Two-legged landing gear for a hand-launched glider of 850 g that lands on grass.

- Datum: centre of the gear's top face, on the aircraft's centreline; x sideways, y aft, z up, mm.
- Seat: the flat roof of a channel across the belly, 26.7 long in y between its rounded edges and about 56 wide in x.
- Fixing: two M3 screws at x ±10, y 0, into nuts above.
- Ground: 63 below the seat. A tail skid gives the third foot.
- Duty: must spring back from a landing at 1.5 m/s sink, which is 0.96 J for both legs.
- Weather: outdoors, damp grass.
- Quantity: 5,000 a year.

The legs have to store energy and return, so yield strength matters most. I use aluminium 7075-T6 sheet of 1.5 mm, laser-cut, bent twice and anodised against damp.

A flat of 36 mm carries the screws. The legs bend down by 60° and stand about 120 mm apart over their outsides. The inside bend radius is 9 mm, six times the thickness; handbooks ask for five to six times in this temper. The outer skin stretches by 1.5 / 19.5 = 7.7%, just inside the elongation of about 8%. At a radius of 6 mm it would stretch by 1.5 / 13.5 = 11%, and the bends might crack.

The strap is 26 mm wide at the seat. Each leg narrows to 13 mm at the foot, following the falling bending moment, which saves mass and lets more of the leg flex.

The weakest section is at the screw holes: (26 − 3.4) × 1.5² / 6 = 8.5 mm³. At the guaranteed yield of about 470 MPa it takes 4.0 N m, or 98 N at a foot 41 mm outside the bend.

Both legs together store the load on one foot times its give. If the flat can bow between its ends, that is an estimated 98 N × 13 mm = 1.3 J. If the screws hold it tight, the full width at the bend governs, and it is an estimated 113 N × 9.4 mm = 1.06 J. That covers the 0.96 J of 1.5 m/s, but not the 1.7 J of 2 m/s; a drop test must confirm it.

Steeper legs would store too little. At 69° the foot would lie only 30 mm outside the bend, and with tight screws the legs would store 164 N × 5.9 mm = 0.97 J at 500 MPa, which is a typical yield. The store falls with the square of the yield: at 470 MPa it would be 0.97 × (470 / 500)² = 0.86 J, which misses the duty.

The model, in build123d:

```python
"""Landing gear. A bow with two legs; its top is at z = 0."""

import math
from build123d import *

GEAR_Z = 63
M3_CLEAR = 3.4
GEAR_BOLT_X = 10
GEAR_T, GEAR_R, GEAR_W, GEAR_FLAT, GEAR_ANGLE, GEAR_TIP_W, GEAR_TIP_BACK = 1.5, 9, 26, 18, 60, 13, 3  # must spring back from a landing at 1.5 m/s; a tighter bend may crack, and steeper legs store too little


def polar(length, degrees):
    return length * math.cos(math.radians(degrees)), length * math.sin(math.radians(degrees))


GEAR_LEG_L = (GEAR_Z - GEAR_T - GEAR_R + polar(GEAR_R, GEAR_ANGLE)[0]) / polar(1, GEAR_ANGLE)[1]


def gear_leg():
    """One leg in the flat, from the end of its bend."""
    tip = [(GEAR_LEG_L, GEAR_TIP_BACK + way * GEAR_TIP_W / 2) for way in (-1, 1)]
    leg = Face(Wire.make_polygon([(0, -GEAR_W / 2), *tip, (0, GEAR_W / 2)]))
    return leg.fillet_2d(5, leg.vertices().group_by(Axis.X)[-1])


centre, (run, drop) = Vector(GEAR_FLAT, 0, -GEAR_T - GEAR_R), polar(1, GEAR_ANGLE)
normal = Vector(drop, 0, run)
section = Face.make_rect(GEAR_W, GEAR_T, Plane((GEAR_FLAT, 0, -GEAR_T / 2), (0, 1, 0), (1, 0, 0)))
with BuildPart() as gear:
    extrude(section, amount=-GEAR_FLAT)
    revolve(section, Axis(centre, (0, 1, 0)), GEAR_ANGLE)
    extrude(Plane(centre + normal * GEAR_R, (run, 0, -drop), normal) * gear_leg(), amount=GEAR_T, dir=normal)
    with Locations((GEAR_BOLT_X, 0)):
        Hole(M3_CLEAR / 2)
    mirror(about=Plane.YZ)

result = gear.part
```
